We want a small dummy blaster on the outer side of the robot's left fist. It does nothing but look the part and stay on when a child pulls at the hand with 10 N.

Measure from the elbow, forward along the forearm and outward from the robot. The fist's side is nearly flat, 8.5 mm out at mid-height and 8 mm out at 8 mm above and below. It has a 4.15 mm hole, 52 mm forward at mid-height. Behind the fist the wrist swells: its skin is 13.5 mm out at 41 mm forward and 19.8 mm out at 28 mm, round in section about a line 2 mm out. The blaster should sit over both without a visible gap. To keep the toy's width, stay within 38 mm outward. Make it dark against the white arm. 100,000 a year.

A solid block would be heavy and would sink, so the blaster is a shell of black ABS with 1.3 mm walls, open toward the arm. It is 35 mm long, from 23.5 to 58.5 mm forward, and reaches about 26 mm outward.

Its whole back is cut to the arm's drafted form, with 0.15 mm to spare for cement. Where the wrist swells, the cut makes a saddle, which keeps it from turning. A 3.95 mm peg inside reaches 2.8 mm into the fist's hole and places it.

The arm draws in above and below mid-height. A flat back, 8.7 mm out and just clear of the fist at mid-height, would show a gap: its upper and lower edges would stand 0.7 mm off the fist, 1 mm at the front corners and 1.4 mm just before the wrist. So the edges are drawn 1.5 mm further in, and the cut trims them to the fist. A saddle without the arm's draft would stand 0.4 mm off the wrist at its edges, which is wide for cement too.

A solid peg would be 4.3 mm thick where it meets the outer face, which is 2 mm thick there with its panel, so the panel would sink. The peg is therefore cored from its tip with a 2.2 mm pin, down to the face. That leaves its wall 1.2 mm thick there, 60% of the face.

Two barrels of 3.8 mm stand out of the front, one by 2.5 mm and the other by 4.5 mm. They point forward while the mould opens outward, so the front needs a side core. I accept that one slide because the barrels make it read as a weapon.

Raised panels of 0.7 mm and lines 0.35 mm deep lie on the outside and come free with the pull.

The model, in CadQuery:

```python
"""Gun."""

import math
import cadquery as cq

WALL = 1.3
SHELL_DRAFT, RIB_DRAFT = 2, 0.6
BEVEL = 0.55  # run of an armour plate's edge for each millimetre of rise
LINE_W, LINE_DEEP = 0.5, 0.35  # panel lines


def centred(rows, x=0):
    """Rows from (y, half width, depth of side -1, depth of side 1, fullness)."""
    return tuple((y, x - half, x + half, *rest) for y, half, *rest in rows)


def both(half):
    """An outline from its +x half."""
    return (*half, *((-x, y) for x, y in reversed(half) if x))


def flipped(outline):
    return tuple((-x, y) for x, y in reversed(outline))


def pair(outline):
    return outline, flipped(outline)


def polar(radius, angle, x=0, y=0):
    return x + radius * math.cos(math.radians(angle)), y + radius * math.sin(math.radians(angle))


LEFT_FOREARM = centred((
    (-41, 11.5, 11.5, 12, 0.58), (-38, 14.5, 14.5, 15.5, 0.58), (-28, 17.8, 17.5, 18, 0.58), (-16, 19, 18.5, 18.4, 0.57),
    (-6, 17.8, 17.6, 16.7, 0.57), (2, 15.4, 14.8, 14, 0.58), (7.5, 12.5, 10.5, 10, 0.58), (11, 7, 5, 5, 0.58),
), 2)  # fmt: skip
FIST = ((-59, -6.8, 8.1, 11.2, 11.2, 1.05), (-56, -9.7, 8.4, 12, 12, 1.05), (-50, -10.3, 8.5, 12.2, 12.2, 1.05), (-42, -9.5, 8.5, 11.7, 11.7, 0.95), (-35, -8, 8.5, 10, 10, 0.8))
GUN_X = 8.7  # the gun: x down, y back, z outward from GUN_X
GUN_SEAM = -1.5  # its edges start so far in, as the fist draws in above and below; its depths count from here
GUN = centred(((-58.5, 7.7, 14, 14, 0.96), (-52, 8.6, 15.7, 15.7, 0.96), (-45, 9, 17, 17, 0.96), (-31, 8.4, 18, 18, 0.96), (-23.5, 6.8, 17, 17, 0.96)))
GUN_PANELS = (both(((3, -55), (4.5, -46))), both(((4.5, -43), (4, -29))))
GUN_LINES = (((-11, -44.5), (11, -44.5)), *pair(((5.6, -52.5), (11, -52.5))))
GUN_BARRELS, GUN_BARREL_D = ((-4.3, 5.8, 61), (4.4, 4.4, 63)), 3.8  # across, outward, tip
GUN_PEG_Y, GUN_PEG_D, GUN_PEG_CORE = -52, 4, 2.2
FAR = 45  # further from a parting than any shell reaches


def slope(angle):
    return math.tan(math.radians(angle))


def between(rows, keys, key):
    """The row at key, on straight lines between the given ones."""
    i = min(max(sum(k <= key for k in keys), 1), len(keys) - 1)
    t = min(max((key - keys[i - 1]) / (keys[i] - keys[i - 1]), 0), 1)
    return [a + (b - a) * t for a, b in zip(rows[i - 1], rows[i])]


def strides(rows):
    return [math.hypot(b[0] - a[0], max(abs(v - u) for u, v in zip(a[1:5], b[1:5]))) for a, b in zip(rows, rows[1:])]


def faired(rows):
    """Many rows, on curves that pass through the given ones and never overshoot them."""
    steps = strides(rows)
    rates = [[(v - u) / h for u, v in zip(a, b)] for a, b, h in zip(rows, rows[1:], steps)]
    inner = [[2 * p * q / (p + q) if p * q > 0 else 0 for p, q in zip(a, b)] for a, b in zip(rates, rates[1:])]
    ways, fine = [rates[0], *inner, rates[-1]], []
    for k, h in enumerate(steps):
        for t in (i / 20 for i in range(20)):
            weights = (1 + 2 * t) * (1 - t) ** 2, t * (1 - t) ** 2 * h, t * t * (3 - 2 * t), t * t * (t - 1) * h
            columns = zip(rows[k], ways[k], rows[k + 1], ways[k + 1])
            fine.append([sum(w * v for w, v in zip(weights, column)) for column in columns])
    return [*fine, rows[-1]]


def stations(rows, inset):
    """Evenly spaced rows of the body that lies inset below the skin (above it, if negative)."""
    fine = faired(rows)
    ys, (first, last) = [r[0] for r in fine], (rows[0][0], rows[-1][0])
    ball = [polar(inset, 10 * k) for k in range(19)]
    low, high = (max, min) if inset > 0 else (min, max)
    moved = []
    for row in fine:
        y = row[0] + inset * (1 - 2 * (row[0] - first) / (last - first))
        near = [(between(fine, ys, y + dy), d) for dy, d in ball if first - 1e-6 <= y + dy <= last + 1e-6]
        sizes = [high(r[i] - d for r, d in near) for i in (2, 3, 4)]
        moved.append([y, low(r[1] + d for r, d in near), *sizes, row[5]])
    run = [0]
    for stride in strides(moved):
        run.append(run[-1] + stride)
    count = min(max(round(run[-1] / 4.5), 11), 26)
    return [between(moved, run, run[-1] * k / count) for k in range(count + 1)]


def arch(row, side, past, draft, lean, seam):
    """Half of a section, from x1 over to x0. It starts past the parting, and narrows and leans by its draft."""
    y, x0, x1, *depths, full = row
    middle, half, high = (x0 + x1) / 2, (x1 - x0) / 2, depths[side > 0]
    narrow = min(draft * high, 0.3 * half)
    quarter = [(half, -past), (half - narrow * full, full * high), (full * (half - narrow), high)]
    poles = [*quarter, *((-x, z) for x, z in reversed(quarter))]
    a, b, c, d, e, f = (cq.Vector(middle + x, y + lean * z, seam + side * z) for x, z in poles)
    # two cubics that meet at the crown
    curve = cq.Edge.makeSpline(
        [a, (c + d) * 0.5, f],
        tangents=[(b - a) * 3, (d - c) * 1.5, (f - e) * 3],
        parameters=[0.0, 1.0, 2.0],
        scale=False,
    )
    return cq.Wire.assembleEdges([curve, cq.Edge.makeLine(f, a)])


def form(rows, side, inset=0, seam=0):
    """A smooth solid through rows: one side, with draft. seam: the parting's z."""
    middle, span = (rows[0][0] + rows[-1][0]) / 2, (rows[-1][0] - rows[0][0]) / 2
    draft = slope(SHELL_DRAFT)
    return cq.Solid.makeLoft([
        arch(row, side, 0.5 + 0.07 * inset, draft, draft * (middle - row[0]) / span, seam)
        for row in stations(rows, inset)
    ])


def grown(outline, by):
    """An outline with every side moved outward."""
    corners = list(zip(outline[-1:] + outline[:-1], outline, outline[1:] + outline[:1]))
    by *= math.copysign(1, sum(a[0] * b[1] - b[0] * a[1] for a, b, _ in corners))
    moved = []
    for a, b, c in corners:
        p, q = (cq.Vector(v[1] - u[1], u[0] - v[0]).normalized() for u, v in ((a, b), (b, c)))
        shift = (p + q) * (by / (1 + p.dot(q)))
        moved.append((b[0] + shift.x, b[1] + shift.y))
    return tuple(moved)


def peg(x, y, d, z0, z1, draft=RIB_DRAFT):
    """A round of diameter d at z0 that widens toward z1 by a positive draft."""
    length = z1 - z0
    base = cq.Plane(origin=(x, y, z0), xDir=(0.6, 0.8, 0), normal=(0, 0, 1))
    return cq.Solid.makeCone(d / 2, d / 2 + length * slope(draft), length).moved(cq.Location(base))


def half_space(side, seam=0):
    """All that lies on one side of the parting."""
    return cq.Workplane("XY", origin=(0, 0, seam)).rect(600, 600).extrude(side * 2 * FAR)


def top(solid, x, y):
    """The z at which a line outward from the parting leaves a solid."""
    line = cq.Edge.makeLine(cq.Vector(x, y, 0), cq.Vector(x, y, FAR))
    return max(vertex.Z for vertex in line.intersect(solid).Vertices())


def plate(skin, outline, rise, base):
    """The column under an armour plate, bevelled where it stands on the skin."""

    steps = [4 if math.dist(a, b) > 10 else 2 for a, b in zip(outline, outline[1:] + outline[:1])]

    def sides(ring):
        return [[(a[0] + (b[0] - a[0]) * k / n, a[1] + (b[1] - a[1]) * k / n) for k in range(n + 1)] for a, b, n in zip(ring, ring[1:] + ring[:1], steps)]

    tops = [[top(skin, round(x, 6), round(y, 6)) for x, y in points] for points in sides(outline)]
    low, high = 0.8, rise + 0.4
    levels = (
        (BEVEL * low + 0.4, 0, base - 8),
        (BEVEL * low, 1, -low),
        (-BEVEL * high, 1, high),
        (-BEVEL * high - 0.3, 0, max(map(max, tops)) + high + 8),
    )
    rings = []
    for by, follows, lift in levels:
        runs = [[cq.Vector(x, y, follows * z + lift) for (x, y), z in zip(*run)] for run in zip(sides(grown(outline, by)), tops)]
        rings.append(cq.Wire.assembleEdges([cq.Edge.makeSpline(run, parameters=[float(k) for k in range(len(run))]) for run in runs]))
    return cq.Solid.makeLoft(rings, True)


def groove(line, z):
    """The column for a panel line, from z outward."""
    (x0, y), (x1, _) = line
    length, height = x1 - x0, FAR - z
    wider = 2 * height * slope(RIB_DRAFT)
    return (
        cq.Workplane("XY", origin=((x0 + x1) / 2, y, z))
        .rect(length, LINE_W)
        .workplane(offset=height)
        .rect(length + wider, LINE_W + wider)
        .loft(ruled=True)
    )


def reach(room, x, y, radius=1):
    """The z to which a hole can go and stay in a shell's room."""
    return min(top(room, *polar(radius, 45 * k + 10, x, y)) for k in range(8))


GUN_AT = cq.Location((GUN_X, 0, 0), (0, 90, 0))  # on the left forearm


def gun_seat(inset):
    """The drafted halves of wrist and fist, as the gun lies on them. The lower ones end inside the upper."""
    upper = [form(rows, 1, inset) for rows in (LEFT_FOREARM, FIST)]
    lower = [cq.Workplane(obj=form(rows, -1, inset)).cut(half_space(1, -0.3)).val() for rows in (LEFT_FOREARM, FIST)]
    return [half.moved(GUN_AT.inverse) for half in upper + lower]


front = GUN[0][0]
skin = form(GUN, 1, 0, GUN_SEAM)
room = form(GUN, 1, WALL, GUN_SEAM)
gun = cq.Workplane(obj=skin)

# panel lines
below_lines = form(GUN, 1, LINE_DEEP, GUN_SEAM)
for line in GUN_LINES:
    gun = gun.cut(groove(line, GUN_SEAM - 0.3).cut(below_lines))

# armour plates
above_skin = form(GUN, 1, -0.7, GUN_SEAM)
for outline in GUN_PANELS:
    gun = gun.union(cq.Workplane(obj=plate(skin, outline, 0.7, GUN_SEAM)).intersect(above_skin))

# barrels
for x, z, tip in GUN_BARRELS:
    gun = gun.union(
        cq.Workplane("XZ", origin=(x, front + 1, z)).circle(GUN_BARREL_D / 2).extrude(tip + front + 1)
    )

gun = gun.cut(half_space(-1, GUN_SEAM)).cut(room)
for half in gun_seat(-0.15):
    gun = gun.cut(half)

# the peg, cut off where it ends in the wall
outside = half_space(1, GUN_SEAM).cut(form(GUN, 1, WALL / 2, GUN_SEAM))
gun = gun.union(cq.Workplane(obj=peg(0, GUN_PEG_Y, GUN_PEG_D - 0.05, -3, FAR)).cut(outside))
core_end = reach(room, 0, GUN_PEG_Y)
gun = gun.cut(cq.Workplane(obj=peg(0, GUN_PEG_Y, GUN_PEG_CORE, -3.1, core_end, -RIB_DRAFT)))  # so that the panel over the peg doesn't sink

result = gun
```
